A hand-swung jib crane turns on two short steel pins, one below and one above its boom. Each pin needs a bearing in the boom's aluminium end block.

Requirements, from the block's outer face:
- Pin: 39.94 in diameter. At the worse end its full diameter reaches 26 into the block. With the 4 outside the block it offers 30 of bearing length, including a grease groove 4 wide.
- Seat in the block: 48 bore, 30 deep, open at both ends.
- The block must stay 4 clear of the fixed steel plate beside it. At the other end the room is 6. Each plate has three M8 threaded holes right through it, on a 66 circle round the pin.
- Radial load 25 kN. The lower bearing also carries 4.7 kN of weight against the plate.
- Slow swings through 270 degrees, with dust, and grease now and then.
- One design for both ends; 240 a year.

Slow swinging under high load suits greased bronze better than a ball bearing, which would need a larger seat and seals. With 26 mm of contact beside the groove, the pressure is 25,000 / (40 x 26) = 24 MPa.

A flange 4 thick keeps the block off the plate and carries the weight. It is 64 across, and its rubbing face 63 inside the bevel. Less the places where it overlaps the plate's three holes, that face sees about 2.6 MPa. The holes' mouths must be deburred, or they scrape the bronze. The upper bush has the same flange, with 2 of play.

The body is 48.09 across for a press fit in the 48 seat, and the bore is 40.12, which leaves room for it to close in a little. The wall is 4. The body stops 1 short of the block's far face, and its end tapers to start the press.

It is turned from phosphor bronze bar, with bore and seat cut in one chucking so that they run true.

The part in CadQuery (millimetres):

```python
"""Pivot bush."""

import cadquery as cq

BLOCK_T = 30
THRUST_T = 4
PIVOT_BUSH = [(20.06, -THRUST_T), (31.5, -THRUST_T), (32, 0.5 - THRUST_T), (32, 0), (24.045, 0), (24.045, BLOCK_T - 2), (23.4, BLOCK_T - 1), (20.06, BLOCK_T - 1)]  # greased

result = cq.Workplane("XZ").polyline(PIVOT_BUSH).close().revolve(360, (0, 0), (0, 1))
```
